This is the lower front cover of a floor robot, 200 a year, scuffed daily by trolleys. Datum: floor under the drive axle's middle, y rearward. It may reach forward to y −570 and out to x ±278, with its corners cut off from x ±234. It meets an upper cover at z 263 and side skirts at y −490. Behind it a steel bar offers M4 threads at its corners (x ±243 and ±256, z 251), and two tabs offer them at x ±194, z 121, 23 mm behind the front. A laser scanner at (0, −506) sweeps z 143 to 157 and must see at least 130 degrees. A removable plate over charging contacts lies flush in a window of the front, z 200 to 241, 276 wide below and 232 above; the plate is 1.2 mm smaller all round. Four twin range sensors, eyes 12 mm wide and 15.5 apart, look out at x ±163 and ±239, z 127. The castors touch the floor at y −430, and 15 degree ramps must not catch the cover.

Steel behind the cover takes the bumps, so the cover is a shell: 3 mm ABS, vacuum formed on one buck and trimmed by router. Tooling for 200 a year stays cheap, and ABS stands scuffs.

A groove up to 27 mm deep runs round the bumper between z 91 and 190, and scanner slot, range sensors and lower screws lie in it, out of the trolleys' way. The sheet comes off its buck forwards. Along that pull the groove is no undercut, and the sides flare slightly to the rear so that it lets go.

The scanner's slot is 280 × 41 mm. From the scanner its edges lie more than 72 degrees to each side, so it sees about 145 degrees.

The lower edge is at z 49. It hangs 140 mm ahead of the castors' contact, where a 15 degree ramp has risen 37.5 mm, so 11 mm remain. Screw holes of 5.5 mm for M4 take up the scatter of forming.

CAD program (build123d, mm):

```python
"""Nose."""

from functools import cache
from build123d import *

WALL = 3  # formed ABS
EDGE_R = 4  # on the bucks' edges
CORE = WALL + EDGE_R  # how far under the skin the facets of a buck meet sharply
GAP = 2  # between two covers
DRAFT = 0.018  # slope of the walls that lie along a buck's pull
ROUTED = 3.5  # inside corners left by the trimming cutter
HALF = 276
NOSE = -570
NOSE_HALF, CORNER_Y = 234, -521  # the two edges of each front corner
SILL = 49
SEAM = 263
KNEE = 474
BROW_Z = 730
BROW_Y = -473
FRONT_SEAM = -490
WAIST = [(91, 0), (110, 17), (145, 27), (190, 0)]  # height and depth of the groove round the bumper
LIDAR_SLOT = [(140, 129), (140, 170)]
NOSE_PLATE = [(138, 200), (116, 241)]
SKIRT_POCKET = ([(-119, 218), (-55, 218), (-55, 146), (-119, 146)], [(-112, 207), (-80, 207), (-80, 162), (-112, 162)], 254)
SEAM_SCREW = 12
SMALL_EYE = (32, 17, 15.5, 12)
CLEAR = {3: 3.4, 4: 4.5, 5: 5.5, 6: 6.6, 8: 9}  # clearance holes
LEFT, RIGHT, AFT, FORE, UP, DOWN = (Vector(v) for v in ((1, 0, 0), (-1, 0, 0), (0, 1, 0), (0, -1, 0), (0, 0, 1), (0, 0, -1)))
HANGING = (Align.CENTER, Align.CENTER, Align.MAX)
CUT = Mode.SUBTRACT


def at(point, out=UP, along=None):
    """A place whose z points out, and whose x lies along the given way."""
    return Location(Plane(point, x_dir=along, z_dir=out))


def across(v):
    return Vector(-v.X, v.Y, v.Z)


def pair(*places):
    """The places, and then the same on the other side of the robot."""
    return [*places, *(at(across(p.origin), across(p.z_dir), across(p.x_dir)) for p in map(Plane, places))]


def below(places, depth):
    return [place * Pos(0, 0, -depth) for place in places]


def grid(place, dx, dy=0):
    return [place * Pos(x, y) for y in sorted({-dy / 2, dy / 2}) for x in sorted({-dx / 2, dx / 2})]


def symmetric(points):
    return [*points, *((-x, y) for x, y in reversed(points))]


def outline(plane, points, r=0):
    with BuildSketch(plane) as sketch:
        Polygon(*points, align=None)
        if r:
            fillet(sketch.vertices(), r)
    return sketch.sketch


def drill(places, d, depth, start=-1):
    """Holes down the z of each place, in the part that is being built."""
    with Locations(*below(places, start)):
        Cylinder(d / 2, depth - start, align=HANGING, mode=CUT)


def facet(a, b, c, out):
    normal = (Vector(b) - Vector(a)).cross(Vector(c) - Vector(a))
    return Plane(a, z_dir=normal if normal.dot(out) > 0 else -normal)


def limit(way, value):
    """The plane square to an axis at that coordinate, facing the given way."""
    return Plane(Vector(*map(abs, way)) * value, z_dir=way)


def slope(a, b, out):
    """The facet across the robot through two (y, z) points."""
    return facet((0, *a), (1, *a), (0, *b), out)


def upright(a, b, out):
    """The upright facet through two (x, y) points."""
    return facet((*a, 0), (*a, 1), (*b, 0), out)


def flared(way, point, pull):
    """A buck's facet through the point, with draft: it faces the given way, and a little along the pull."""
    return Plane(point, z_dir=way + pull * DRAFT)


def spot(plane, x=None, y=None, z=None, along=None):
    """The place on a facet at two of its coordinates."""
    given = (x, y, z)
    point, free = Vector(*(v or 0 for v in given)), Vector(*(v is None for v in given))
    point += free * ((plane.origin - point).dot(plane.z_dir) / free.dot(plane.z_dir))
    return at(point, plane.z_dir, along and along - plane.z_dir * along.dot(plane.z_dir))


def faceted(facets, inset=0, both=True):
    """A block cut back to each facet, less inset; both: on the other side of the robot too."""
    others = [Plane(across(f.origin), z_dir=across(f.z_dir)) for f in facets if both and abs(f.z_dir.X) > 1e-6]
    with BuildPart() as part:
        Box(2400, 2400, 2400)
        for face in facets + others:
            split(bisect_by=face.offset(-inset), keep=Keep.BOTTOM)
    return part.part


def swollen(core, amount):
    with BuildPart() as part:
        add(core)
        offset(amount=amount, kind=Kind.ARC)
    return part.part


def buck(core):
    return swollen(core, EDGE_R)


def skin(core):
    """Adds the sheet as it lies on its forming buck."""
    add(swollen(core, CORE))
    add(buck(core), mode=CUT)


def trim(*limits):
    for plane in limits:
        split(bisect_by=plane, keep=Keep.BOTTOM)


def waist(k, face):
    """The facet of the bumper's groove between its edges k and k + 1, behind an upright face."""
    a, b = (face.origin - face.z_dir * depth + UP * (z - face.origin.Z) for z, depth in WAIST[k : k + 2])
    return facet(a, b, a + face.z_dir.cross(UP), face.z_dir)


def eyes(places, size):
    return [eye for place in places for eye in grid(place, size[2])]


FLANK, FACE = limit(LEFT, HALF), limit(FORE, NOSE)
CORNER = upright((NOSE_HALF, NOSE), (HALF, CORNER_Y), LEFT)
FOREHEAD = slope((NOSE, KNEE), (BROW_Y, BROW_Z), FORE)
SMALL_SENSORS = {
    "brow": pair(spot(FOREHEAD, 165, None, 771, LEFT)),
    "nose": pair(spot(waist(1, FACE), 163, None, 127.5, UP), spot(waist(1, CORNER), 239, None, 127.5, UP)),
    "waist": pair(spot(waist(1, FLANK), None, -435, 127.5, UP)),
    "pocket": pair(at((SKIRT_POCKET[2], -96, 184), LEFT, UP)),
}
NOSE_SCREWS = pair(*(spot(CORNER, x, None, SEAM - SEAM_SCREW) for x in (243, 256)), spot(waist(1, FACE), 194, None, 121))


def buck_ends(low, high):
    """Top and bottom of a buck that is pulled forward, beyond where its sheet is trimmed."""
    return [flared(DOWN, (0, NOSE, low - 20), FORE), flared(UP, (0, NOSE, high + 20), FORE)]


@cache
def nose_core():
    faces = [upright((HALF, CORNER_Y), (HALF + 1.2, FRONT_SEAM), LEFT), FACE, CORNER]
    limits = [*faces, *buck_ends(SILL, SEAM), limit(AFT, FRONT_SEAM + 20)]
    with BuildPart() as core:
        for k in range(len(WAIST) - 1):
            add(faceted(limits + [waist(k, face) for face in faces], CORE))
        # the post that the lidar's slot cuts in two
        add(faceted([FACE, facet((68, NOSE, 91), (46, NOSE, 132), (85, NOSE + 18, 110), LEFT), limit(DOWN, 80), limit(UP, 150), limit(AFT, NOSE + 40)], CORE))
        add(faceted([FACE, facet((57, NOSE, 190), (46, NOSE, 168), (68, NOSE + 13, 168), LEFT), limit(DOWN, 140), limit(UP, 200), limit(AFT, NOSE + 40)], CORE))
    return core.part


def nose_windows():
    return [outline(Plane.XZ.offset(-NOSE), symmetric(points), ROUTED + 1) for points in (NOSE_PLATE, LIDAR_SLOT)]


with BuildPart() as part:
    skin(nose_core())
    trim(limit(DOWN, SILL), limit(UP, SEAM - GAP / 2), limit(AFT, FRONT_SEAM - GAP / 2))
    for window in nose_windows():
        extrude(window, 40, dir=AFT, mode=CUT)
    drill(eyes(SMALL_SENSORS["nose"], SMALL_EYE), SMALL_EYE[3], WALL + 1)
    drill(NOSE_SCREWS, CLEAR[5], WALL + 1)

result = part.part
```
